Two sprung steel pawls on an engine must be driven anticlockwise, seen from the engine, and left behind when the starter runs back. Design the part that drives them. Depths are from the mounting face.

- Pawls: reach to depth 8. They fit four teeth, 41 mm over the tips and 32.4 mm at the roots, level with the face.
- Post: glass-filled nylon, greased, 13 mm at depth 23.7 with an R1.5 root there, narrowing 0.6° a side towards the engine. It ends at depth 8.7 under a 20 mm washer and a screw head that reaches depth 3.5. Leave 0.3 mm of end play.
- Reel: its steel floor is at depth 23.4, its 79.5 mm rim at 11.6.
- Drive spring: 12 mm wide strip on that floor, turns from radius 15.1 to 32.1, with a rolled eye of 3.6 mm outer radius centred at 13.1.

Torque is 4.9 N m, at worst on one pawl. Dust should be kept off the spring. 200,000 a year.

It slides on a greased nylon post and under steel pawls, so I take acetal, moulded with a straight pull.

Each tooth has a radial driving face, 4.3 mm from root to tip with its rounded corners, a land, and a long ramp that lifts the pawl when the cam turns back. One pawl alone pushes with 4.9 N m / 18.35 mm = 267 N. The teeth are 9 mm high, and two 3 mm holes core each one against sink marks.

A 27 mm recess takes the washer and screw head below the face. Its floor, at depth 9, gives the 0.3 mm of play. The 2 mm disc is 73.5 mm across, covers the spring's turns and clears the reel's rim by 0.6 mm.

Below it a hub, 30 mm across and 12.4 mm long, stands on the reel's floor. It is hollow, with 2 mm walls joined by ribs. A groove of 3.8 mm radius, open along the pull, takes the spring's eye, and a funnel at its mouth leads the eye in.

The model, in FreeCAD:

```python
"""Cam disc, teeth up: z = 0 is the disc's underside, at depth 11, and z rises towards the engine."""

import math
import FreeCAD as App
import Part
from FreeCAD import Vector

DRAFT = 1
FINE_DRAFT = 0.6
PLAY = 0.25
HOOK_PLAY = 0.2
ROOT_R = 0.5
LEAD_IN_R = 1
DEPTH = 45
FOOT_H = 11
CAM_POST_D = 13
REEL_POSE = 1.5
REEL_WALL = 2.2
GROOVE_W = 6.2
DRUM_H = 11.8
WEB_T = 1.7
DISC_D, CAM_EDGE_R = 73.5, 0.5
TEETH, TOOTH_ANGLE, TIP_D, ROOT_D, LAND_ANGLE, TIP_R, RAMP_R, GULLET_R = 4, 56.5, 41, 32.4, 48, 1.5, 9, 0.8
RECESS_D, CORING_D, CORING_AT, CORING_ANGLES = 27, 3, 17.2, (18, 40)
MARK_D, MARK_AT, MARK_ANGLE, MARK_DEPTH = 6.5, 25, 70, 0.1  # ejector marks
DISC_T, DISC_GAP, HUB_D, HUB_WALL, HUB_RIBS, FUNNEL = 2, 0.6, 30, 2, 4, 0.8
DRIVE = dict(t=1.6, w=12, eye=2.8, curl=290, hook=2.8, tail=9, angle=261, radii=[15.9 + (31.3 - 15.9) * k / 12 for k in range(13)])
REEL_T = GROOVE_W + 2 * REEL_WALL
DRUM_Z = FOOT_H + REEL_T
DISC_Z = DRUM_Z + DRUM_H + DISC_GAP


def polar(radius, angle):
    return radius * math.cos(math.radians(angle)), radius * math.sin(math.radians(angle))


def lean(height, draft=FINE_DRAFT):
    return height * math.tan(math.radians(draft))


def eye_at(spring):
    return spring["radii"][0] - spring["eye"]


def groove_r(spring):
    return spring["eye"] + spring["t"] / 2 + HOOK_PLAY


def edges_at(shape, z, reach=DISC_D):
    """The level edges at height z that stay within reach."""
    boxes = [(edge, edge.BoundBox) for edge in shape.Edges]
    return [e for e, b in boxes if b.ZMin > z - 0.1 and b.ZMax < z + 0.1 and b.XMax < reach]


def cam_outline(z, inset):
    """The teeth's rounded outline at height z, moved inwards by inset."""
    arcs = []  # centre, radius (negative in the gullets), outward normals at both ends
    for k in range(TEETH):
        a = TOOTH_ANGLE + 360 / TEETH * k
        root = Vector(*polar(ROOT_D / 2, a - 360 / TEETH), 0)
        along = (Vector(*polar(TIP_D / 2, a - LAND_ANGLE), 0) - root).normalize()
        ramp = Vector(along.y, -along.x, 0)
        last_face = Vector(*polar(1, a - 360 / TEETH + 90), 0)
        face = Vector(*polar(1, a + 90), 0)

        gullet = root + (ramp + last_face) * (GULLET_R / (1 + ramp.dot(last_face)))
        off = root.dot(ramp) - RAMP_R
        crest = ramp * off + along * math.sqrt((TIP_D / 2 - RAMP_R) ** 2 - off**2)
        crest_normal = crest * (1 / crest.Length)
        tip_angle = a - math.degrees(math.asin(TIP_R / (TIP_D / 2 - TIP_R)))
        tip = Vector(*polar(TIP_D / 2 - TIP_R, tip_angle), 0)
        tip_normal = Vector(*polar(1, tip_angle), 0)
        arcs += [
            (gullet, -GULLET_R, last_face, ramp),
            (crest, RAMP_R, ramp, crest_normal),
            (Vector(0, 0, 0), TIP_D / 2, crest_normal, tip_normal),
            (tip, TIP_R, tip_normal, face),
        ]

    points = []
    for centre, radius, start, end in arcs:
        normals = (start, (start + end).normalize(), end)
        points.append([centre + Vector(0, 0, z) + n * (radius - inset) for n in normals])
    edges = []
    for k, arc in enumerate(points):
        edges.append(Part.Arc(*arc).toShape())
        following = points[(k + 1) % len(points)][0]
        if arc[2].distanceToPoint(following) > 1e-6:
            edges.append(Part.LineSegment(arc[2], following).toShape())
    return Part.Wire(edges)


top, hub_l, bore = DEPTH - DISC_Z, DISC_Z - DRUM_Z, (CAM_POST_D + PLAY) / 2
eye = polar(eye_at(DRIVE), DRIVE["angle"] + REEL_POSE)

disc = Part.makeCone(DISC_D / 2, DISC_D / 2 - lean(DISC_T, DRAFT), DISC_T)
disc = disc.makeFillet(CAM_EDGE_R, edges_at(disc, DISC_T))

# four teeth: a radial driving face, a land, and a ramp that slips under the engine's pawls
cam_h = top - DISC_T
cam = Part.makeLoft([cam_outline(DISC_T, 0), cam_outline(top, lean(cam_h))], True, True)
recess = Part.makeCone(
    RECESS_D / 2 - lean(cam_h, DRAFT), RECESS_D / 2, cam_h, Vector(0, 0, DISC_T)
)
disc = disc.fuse(cam).cut(recess).removeSplitter()
# the recess floor's rim and the foot of the teeth
disc = disc.makeFillet(ROOT_R, edges_at(disc, DISC_T, MARK_AT))
disc = disc.makeFillet(CAM_EDGE_R, edges_at(disc, top))

cuts = []
for k in range(TEETH):
    turn = 360 / TEETH * k
    for a in CORING_ANGLES:
        at = Vector(*polar(CORING_AT, a + turn), DISC_T)
        cuts.append(Part.makeCone(CORING_D / 2 - lean(cam_h), CORING_D / 2, cam_h, at))
    at = Vector(*polar(MARK_AT, MARK_ANGLE + turn), DISC_T - MARK_DEPTH)
    cuts.append(Part.makeCylinder(MARK_D / 2, MARK_DEPTH, at))
disc = disc.cut(cuts)

# hollow hub, with a groove for the drive spring's eye and a funnel that leads it in
hub_end = Vector(0, 0, -hub_l)
eye_end = Vector(eye[0], eye[1], -hub_l)
hub = Part.makeCone(HUB_D / 2 - lean(hub_l), HUB_D / 2, hub_l, hub_end)
disc = disc.fuse(hub).removeSplitter()
disc = disc.makeFillet(LEAD_IN_R, edges_at(disc, -hub_l))

pocket_r, post_r = HUB_D / 2 - HUB_WALL, bore + HUB_WALL
eye_r = groove_r(DRIVE) + 1.5 * HUB_WALL
walls = [
    Part.makeCone(post_r, post_r + lean(hub_l), hub_l, hub_end),
    Part.makeCone(eye_r, eye_r + lean(hub_l), hub_l, eye_end),
]
foot, head = WEB_T / 2, WEB_T / 2 + lean(hub_l)
section = Part.makePolygon(
    [
        Vector(0, -foot, -hub_l),
        Vector(0, foot, -hub_l),
        Vector(0, head, 0),
        Vector(0, -head, 0),
        Vector(0, -foot, -hub_l),
    ]
)
rib = Part.Face(section).extrude(Vector(HUB_D / 2, 0, 0))
for k in range(HUB_RIBS):
    a = DRIVE["angle"] + REEL_POSE + 360 / HUB_RIBS * k
    walls.append(rib.rotated(Vector(0, 0, 0), Vector(0, 0, 1), a))
pockets = Part.makeCone(pocket_r, pocket_r - lean(hub_l), hub_l, hub_end).cut(walls)
disc = disc.cut(pockets)
disc = disc.cut(Part.makeCone(bore, bore - lean(hub_l + DISC_T), hub_l + DISC_T, hub_end))
disc = disc.cut(
    Part.makeCone(groove_r(DRIVE) + lean(hub_l), groove_r(DRIVE), hub_l, eye_end)
)
disc = disc.cut(
    Part.makeCone(groove_r(DRIVE) + FUNNEL, groove_r(DRIVE), 2 * FUNNEL, eye_end)
)
disc = disc.removeSplitter()
bore_rim = min(disc.Edges, key=lambda e: e.CenterOfMass.distanceToPoint(hub_end))
disc = disc.makeFillet(LEAD_IN_R, [bore_rim])

result = disc
Part.show(result)
```
